- Purpose: keep falling scrap off the chromed rod of a grapple's cylinder. It travels with the rod.
- Measure from the lower face of the rod's foot, a disc 120 mm across and 20 mm thick. Three M8 threads in its rim, 10 mm up, stand at the front and 110° to either side.
- The barrel's mouth is 114 mm across and 87 mm long, with a 110 mm barrel above it. The mouth starts 40 mm up with the rod in, and 296 mm up with it out.
- At the back, a hose fitting about 26 mm wide stands out of the barrel. It travels from 98 to 354 mm up.
- The rod must stay covered at full stroke. With the rod in, nothing may reach above 440 mm.
- Loads: knocks from scrap, no oil pressure.
- 750 a year.

The foot is wider than the barrel's mouth, so a shell rolled to the foot's 120 mm clears the mouth by 3 mm all round and needs no guide.

A length of 365 mm still overlaps the mouth by 69 mm at full stroke, so no rod shows in front or at the sides. With the rod in, its top stays 75 mm under the limit.

The fitting passes through the back, so the sleeve wraps only 305°. The slot is about 56 mm wide inside, twice the fitting, and faces away from the scrap.

It is laser cut from 5 mm S355 and rolled. An open shell needs no seam weld. Three 9 mm holes take M8 screws into the foot, so a dented sleeve can be changed alone. Every edge of both rims and of the slot is broken by 0.4 mm. Breaking the outer rims alone would leave the slot's four long edges and the top's inner rim sharp, where hands and the hose come near and paint holds badly.

The model, in build123d:

```python
"""Rod sleeve. Rides on the rod and shields it; open at the back for the hoses."""

from math import cos, radians, sin
from build123d import *

EDGE_BREAK = 0.4  # on every edge of the rims and the slot, for hands, the hose and paint
FOOT_D, FOOT_T = 120, 20
SLEEVE_T, SLEEVE_L, SLEEVE_ARC = 5, 365, 305


def polar(r, angle, centre=(0, 0)):
    return centre[0] + r * cos(radians(angle)), centre[1] + r * sin(radians(angle))


def outline(points, plane=Plane.XY):
    """A polygon; a third number rounds that corner."""
    with BuildSketch(plane, mode=Mode.PRIVATE) as sketch:
        corners = [p[:2] for p in points]
        turning = sum(a[0] * b[1] - a[1] * b[0] for a, b in zip(corners, corners[1:] + corners[:1]))
        Polygon(*(corners if turning > 0 else corners[::-1]), align=None)
        for x, y, radius in (p for p in points if len(p) > 2):
            fillet(sketch.vertices().sort_by_distance((x, y, 0))[0], radius)
    return sketch.sketch


def turned(points):
    """Half a section of (radius, z), to be revolved."""
    return outline(points, Plane.XZ)


def drilling(at, along, *steps, mouth=0, point=False):
    """What a stepped hole takes away: steps are (diameter, depth); mouth chamfers its edge; point: each ends in a cone of 118 degrees."""
    first = steps[0][0] / 2
    points = [(0, 0), (first + mouth, 0)] + [(first, mouth)] * bool(mouth)
    for (d, depth), (next_d, _) in zip(steps, [*steps[1:], (0, 0)]):
        points += [(d / 2, depth), (next_d / 2, depth + 0.3 * (d - next_d) * point)]
    with BuildPart(mode=Mode.PRIVATE) as hole:
        revolve(turned(points), Axis.Z)
    return Plane(at, z_dir=along) * hole.part


SLEEVE_SCREWS = (-110, 0, 110)
with BuildPart() as sleeve:
    wall = outline([(FOOT_D / 2, 0), (FOOT_D / 2 + SLEEVE_T, 0), (FOOT_D / 2 + SLEEVE_T, SLEEVE_L), (FOOT_D / 2, SLEEVE_L)], Plane.XZ.rotated((0, 0, -SLEEVE_ARC / 2)))
    revolve(wall, Axis.Z, SLEEVE_ARC)
    # The slot's long edges first, then the outlines of both ends
    chamfer(sleeve.edges().filter_by(Axis.Z), EDGE_BREAK)
    chamfer([edge for face in sleeve.faces().filter_by(Plane.XY) for edge in face.edges()], EDGE_BREAK)
    add([drilling((*polar(FOOT_D / 2 + SLEEVE_T, a), FOOT_T / 2), (*polar(-1, a), 0), (9, 8)) for a in SLEEVE_SCREWS], mode=Mode.SUBTRACT)

result = sleeve.part
```
